- Connects a bought rubber suction cup to its holder and passes the vacuum. 80 a year.
- Datum: the face toward the holder, where a sealing ring of 10 x 13.5 x 1 mm lies.
- Holder: G1/8 female port with 7.5 mm of full thread, measured from the ring's far side.
- Cup: its neck has a bore of 11.6 mm for 4 mm, then 13.2 mm for 3 mm. It's stretched on by hand, must stay on in use and come off when worn.
- Vacuum to -85 kPa; the hose upstream is 5 mm outside.
- Load at the cup's lip, 35 mm from the datum: 50 N along the axis and 10 N across it.
- A spanner must be able to tighten it.

A stretched rubber neck needs a rib behind which it can close. The spigot is 12 mm in diameter, 0.4 mm over the cup's bore, so it seals along its length. Near the end a 13.6 mm rib sits in the neck's wider part. Its rear edge is square to hold the cup, and its front tapers to 11 mm so that the neck slides on.

Below is a G1/8 stud, 8 mm long. The sealing ring takes 1 mm, so 7 mm enters the port and it can't bottom. Between stud and spigot a hexagon, 17 mm across flats and 5 mm high, covers the 13.5 mm ring and takes the spanner.

The passage is 5 mm, no narrower than the hose. At the thread's relief 8.4 mm of diameter remains around it. The side load gives 10 x 36 / 50 = 7 MPa there, and the pull adds little. I turn it from 6061-T6 hexagon bar, so the flats need no milling.

The part in CadQuery (millimetres):

```python
"""Cup fitting."""

import math

import cadquery as cq

G18 = 9.728
G18_PITCH = 0.907
FITTING_HEX, FITTING_HEX_HEIGHT = 17, 5
FITTING_THREAD = 8
FITTING_BORE = 5
FITTING_SPIGOT = 12
FITTING_RIB = 13.6
FITTING_TOP = 12


def male_thread(d, pitch, tip, shoulder):
    """An outer half section from a chamfered tip up to the relief at a shoulder."""
    root, relief = d / 2 - 0.75 * pitch, shoulder - max(1.5 * pitch, 1.5)
    return [(root, tip), (d / 2, tip + 0.75 * pitch), (d / 2, relief), (root, relief), (root, shoulder)]


FITTING_SHAPE = [
    *male_thread(G18, G18_PITCH, -FITTING_THREAD, 0),
    (FITTING_SPIGOT / 2, 0), (FITTING_SPIGOT / 2, FITTING_TOP - 3), (FITTING_RIB / 2, FITTING_TOP - 3),
    (FITTING_RIB / 2, FITTING_TOP - 2), (FITTING_SPIGOT / 2 - 0.5, FITTING_TOP),
]

hexagon = (
    cq.Workplane("XY")
    .polygon(6, FITTING_HEX / math.cos(math.pi / 6))
    .extrude(FITTING_HEX_HEIGHT)
)

fitting = (
    cq.Workplane("XZ")
    .polyline([(0, -FITTING_THREAD), *FITTING_SHAPE, (0, FITTING_TOP)])
    .close()
    .revolve(360, (0, 0), (0, 1))
    .union(hexagon)
    .faces(">Z")
    .workplane(origin=(0, 0, FITTING_TOP))
    .hole(FITTING_BORE)
)

result = fitting
```
